Needed: the long shaft that drives a helicopter's tail rotor, inside an aluminium boom.

Measure from the apex of the front mitre gear; the rear gear's apex lies at 1,213.75 mm. Both gears have 8 mm bores, which run from about 8 to 22 mm from their apexes, and 2.5 mm cross holes 15 mm from them. Five ball bearings with 8 mm bores are centred at 24.5, 313.75, 606.75, 899.75 and 1,189.25 mm. They slide on from the ends and must not creep.

The shaft turns at 6,650 rpm and carries 0.5 N m, with peaks of 1 N m. Between -20 and 55 °C the gears' mesh must hold as the boom grows and shrinks. Forty a year.

Temperature picks the material. Over 75 °C a steel shaft would fall about 1 mm behind the aluminium boom, and the mitre gears would bind or gape. So the shaft is aluminium too: drawn 7075 tube, sawn to 1,198 mm.

All five bearings must pass along it, which rules out a press fit. The tube is ground centreless to 7.96 mm, and retaining compound fills the 0.04 mm.

The bore is 6 mm. On its longest span of 293 mm the tube would whirl at about 230 Hz, or 13,800 rpm, twice its working speed. The bearings' mounts will lower that a little.

Torque hardly matters: 1,000 x 3.98 / 267 = 15 MPa. A 2.5 mm hole near each end takes the gear's pin, which presses each wall with 143 N / (0.98 x 2.5) = 58 MPa.

The model, in CadQuery:

```python
"""Tail tube."""

import cadquery as cq

GLUE_GAP = 0.04
MODULE = 1.5
GEAR_TEETH = 108
TAIL_TEETH = 23
LAY_X = MODULE * (GEAR_TEETH + TAIL_TEETH) / 2
TAIL_X = 1312
TUBE_D = 8
MITRE_PIN = 15


def make_tail_tube():
    """Aluminium, so that it grows with the boom; ground to take its five bearings with retaining compound."""
    length = TAIL_X - LAY_X
    tube = (
        cq.Workplane("XY", origin=(0, 0, 8))
        .circle((TUBE_D - GLUE_GAP) / 2)
        .circle((TUBE_D - 2) / 2)
        .extrude(length - 16)
    )
    pins = (
        cq.Workplane("YZ")
        .pushPoints([(0, z) for z in (MITRE_PIN, length - MITRE_PIN)])
        .circle(2.5 / 2)
        .extrude(TUBE_D, both=True)
    )
    return tube.cut(pins)


result = make_tail_tube()
```
